A survey drone's arming switch sits under its nose, where a hand stays clear of every propeller. The lever must not stand out of the belly, and rain must not get in past it. The same place suits the compass, which has to be far from power leads. One piece should hold both.

Datum: pod centre line and parting plane, y aft with the nose's tip at -600, z up, mm; the common axis is at y -450. The belly's outside there is at about z -78, its skin 0.6 thick. The switch is a sealed one with an M6 bush 9 long, and its lever ends 19.5 beyond its seat. Its case, 13.2 x 7.9, reaches 14 behind the seat. A sealing washer, 0.8 thick when squeezed, and a nut 8 across flats and 2 high go on from below, and the lead leaves aft. The compass is a disc 50 in diameter and 14 high, 26 g, lying level with its base at z 10.

Expect 30 N on the lever. Build rate: 150 a year.

Switch and compass share an axis, so one upright tube serves both. It is sintered in PA12, which is not magnetic, and painted outside.

The tube is 32 mm across with a 1.2 mm wall. A 3 mm panel closes it from z = -54 to -51, with a 6.5 mm hole for the bush. The switch seats on top of the panel, so its lever ends at z = -70.5, about 7 mm inside the belly line. Panel, washer and nut take 5.8 mm of the 9 mm bush, and the 29.6 mm bore leaves room for a socket on the nut. Below the panel the well is open; the panel, its washer and the switch's own seal keep water out.

Above the panel, three openings 20 mm wide leave three legs. One opening faces aft for the lead. The legs carry a ring 44 mm across, to which the compass is taped. At the belly, a curved flange 6 mm wide gives the glue its area.

The model, in FreeCAD:

```python
"""Switch well. Sinks the arming switch's lever inside the nose, and carries the compass on three legs above it"""

import math
import FreeCAD as App
import Part
from FreeCAD import Vector

NOSE_Y = -600
BELLY_WALL = 0.6
BOND = 0.18
LEAN = 0.035  # draft of the pod and boom shells at their parting
POD = ((NOSE_Y, 0, 0, 0, 2), (-590, 18, 14, 17, 2), (-555, 44, 32, 41, 2.1), (-485, 69, 50, 68, 2.4), (-380, 88, 67, 92, 2.7),
       (-260, 95, 79, 104, 3), (-120, 95, 84, 105, 3.2), (40, 94, 82, 105, 3.2), (145, 89, 74, 101, 3), (235, 68, 56, 77, 2.6),
       (300, 49, 41, 49, 2.2), (350, 30, 29, 30, 2))
FLANGE, FLANGE_DEPTH = 6, 1.9
SWITCH_Y = -450
PANEL_Z = -54
PANEL_T = 3
SWITCH_BUSH = (6, 9)
WELL_D = 32
COMPASS_Z = 10


def faired(rows, s):
    """The row at station s, on curves that pass through the given rows and never overshoot them."""
    steps = [b[0] - a[0] for a, b in zip(rows, rows[1:])]
    rates = [[(v - u) / h for u, v in zip(a, b)] for a, b, h in zip(rows, rows[1:], steps)]
    slopes = [rates[0], *([2 * p * q / (p + q) if p * q > 0 else 0 for p, q in zip(a, b)] for a, b in zip(rates, rates[1:])), rates[-1]]
    k = min(max(sum(r[0] <= s for r in rows) - 1, 0), len(steps) - 1)
    t, h = (s - rows[k][0]) / steps[k], steps[k]
    return [(1 + 2 * t) * (1 - t) ** 2 * a + t * (1 - t) ** 2 * h * p + t * t * (3 - 2 * t) * b + t * t * (t - 1) * h * q
            for a, b, p, q in zip(rows[k], rows[k + 1], slopes[k], slopes[k + 1])]


def spline(points, ways):
    """A curve through points at even steps, so that the sections of a loft match point for point."""
    curve = Part.BSplineCurve()
    curve.interpolate(Points=points, Parameters=[float(k) for k in range(len(points))],
                      InitialTangent=ways[0], FinalTangent=ways[1])
    return curve.toShape()


def oval_point(row, turn):
    """Across and up on the section (y, half width, height, depth, fullness), turn degrees round from its right edge."""
    _, half, high, deep, full = row
    c, s = math.cos(math.radians(turn)), math.sin(math.radians(turn))
    r = (abs(c) ** full + abs(s) ** full) ** (-1 / full)
    return half * r * c * (1 - LEAN * r * abs(s)), (high if s > 0 else deep) * r * s


def hull_row(rows, y):
    """Section of a pod or boom at y. The rows are faired over the root of the distance from the tip, which rounds the nose."""
    tip = rows[0][0]
    return [y, *faired([(math.sqrt(r[0] - tip), *r[1:]) for r in rows], math.sqrt(max(y - tip, 0)))[1:]]


def hull_inset_row(rows, y, inset):
    """The section at y that lies inset inside the hull, its slope allowed for."""
    row, ahead, behind = (hull_row(rows, y + d) for d in (0, -0.01, 0.01))
    return [y, *(row[i] - inset * math.hypot(1, (behind[i] - ahead[i]) / 0.02) for i in (1, 2, 3)), row[4]]


def hull_wire(row):
    halves = []
    for start in (0, 180):
        points = [Vector(x, row[0], z) for x, z in (oval_point(row, start + 15 * k) for k in range(13))]
        lean, rise = LEAN * points[0].x * math.radians(15), points[6].z * math.radians(15)
        halves.append(spline(points, [Vector(-lean, 0, rise), Vector(-lean, 0, -rise)]))
    return Part.Wire(halves)


def hull(rows, inset=0.0, count=52):
    """A pod or boom along Y, parted at z = 0; with inset, the room inside it."""
    first, last = rows[0][0] + 0.4 + 1.3 * max(inset, 0), rows[-1][0] - max(inset, 0)
    stations = [first + (last - first) * math.sin(k / count * math.pi / 2) ** 2 for k in range(count + 1)]
    return Part.makeLoft([hull_wire(hull_inset_row(rows, y, inset)) for y in stations], True, False, False, 8)


def cylinder(radius, height, top):
    """An upright cylinder on the switch's axis, from top down."""
    return Part.makeCylinder(radius, height, Vector(0, SWITCH_Y, top - height))


BELLY_LINING = BELLY_WALL + BOND

r, wall = WELL_D / 2, 1.2
well = cylinder(r + FLANGE, 50, -50)
well = well.common(hull(POD, BELLY_LINING))
well = well.cut(hull(POD, FLANGE_DEPTH))
well = well.fuse(cylinder(r, 150, COMPASS_Z)).removeSplitter()
well = well.common(hull(POD))
well = well.fuse(cylinder(r + FLANGE, wall, COMPASS_Z)).removeSplitter()
well = well.cut(cylinder(r - wall, COMPASS_Z - PANEL_Z - PANEL_T, COMPASS_Z))
well = well.cut(cylinder(r - wall, 50, PANEL_Z))
well = well.cut(cylinder(SWITCH_BUSH[0] / 2 + 0.25, 20, PANEL_Z + 10))

window = Part.makeBox(r, 20, COMPASS_Z - PANEL_Z - PANEL_T - 8, Vector(r / 2, -10, 0))
for k in range(3):
    place = App.Placement(Vector(0, SWITCH_Y, PANEL_Z + PANEL_T + 3), App.Rotation(Vector(0, 0, 1), 90 + 120 * k))
    well = well.cut(window.transformed(place.toMatrix()))

result = well.removeSplitter()
Part.show(result)
```
